Inside a drone's hub, a rib stands on edge between two 2 mm plates, 48 mm apart inside, next to a large opening in the upper one. It steadies the plates there and carries no calculated load.

Take the rib's middle as datum. Each plate has four slots along its line, at ±28 and ±82 mm, each 1.7 mm wide and 13.7 mm long over round ends. Rows of pillars leave a lane 12 mm wide for it. On the lower plate, three screw heads 3 mm high reach into this lane from one side, at −63, 0 and 63 mm, and end 1.25 mm from the rib's middle plane.

An arm tube of 40 mm points at the rib's middle, halfway up, and its motor leads must pass through to the power board. Leads and cooling air should also be able to pass elsewhere along its length. Outdoor aircraft; 200 a year.

Openings set the shape of this piece. Three round-ended windows of 40 x 26 mm lie at −56, 0 and 56 mm. The middle one faces the arm tube, and the others let further leads and air through. They leave 10.9 mm of material above and below, and 16 mm between neighbours.

The slots' places suit this, as every tab stands beside a window and not over one. The rib is 186 mm long, which leaves 5 mm beyond the outer tabs.

It is routed from 1.5 mm phenolic laminate, which is light and insulates if a lead chafes on it. At this thickness it clears the screw heads by 0.5 mm. The body is 0.2 mm lower than the gap, so it never holds the plates apart. Tab ends are bevelled for assembly, and their roots relieved so that the shoulders can seat.

CAD program (CadQuery, mm):

```python
"""Hub rib, drawn lying flat: x runs along it and y up, from the middle of one face."""

import cadquery as cq

PLATE_T = 2
PANEL_T = 1.5
HUB_GAP = 48
TAB_L, TAB_PLAY, TAB_TAPER, RELIEF_R = 12, 0.2, 0.8, 1.2
RIB_L = 186
RIB_TABS = (-82, -28, 28, 82)
RIB_WINDOW, RIB_WINDOWS = (40, 26), (-56, 0, 56)  # ways for the motor leads


def tabbed_panel(left, right, height, tabs):
    """A panel that stands between two plates; each tab has a tapered end and a relief at its root."""
    shoulder = (height - TAB_PLAY) / 2
    panel = (
        cq.Workplane("XY")
        .center((left + right) / 2, 0)
        .rect(right - left, 2 * shoulder)
        .extrude(PANEL_T)
    )
    tab = (
        cq.Workplane("XY")
        .rect(TAB_L, 2 * (shoulder + PLATE_T))
        .extrude(PANEL_T)
        .edges("|Z")
        .chamfer(TAB_TAPER)
    )
    for t in tabs:
        panel = panel.union(tab.translate((t, 0, 0)))
    root = TAB_L / 2 + RELIEF_R
    reliefs = (
        cq.Workplane("XY")
        .pushPoints([(t + x, y) for t in tabs for x in (-root, root) for y in (-shoulder, shoulder)])
        .circle(RELIEF_R)
        .extrude(PANEL_T)
    )
    return panel.cut(reliefs)


windows = (
    cq.Workplane("XY")
    .pushPoints([(x, 0) for x in RIB_WINDOWS])
    .slot2D(*RIB_WINDOW)
    .extrude(PANEL_T)
)
rib = tabbed_panel(-RIB_L / 2, RIB_L / 2, HUB_GAP, RIB_TABS).cut(windows)

result = rib
```
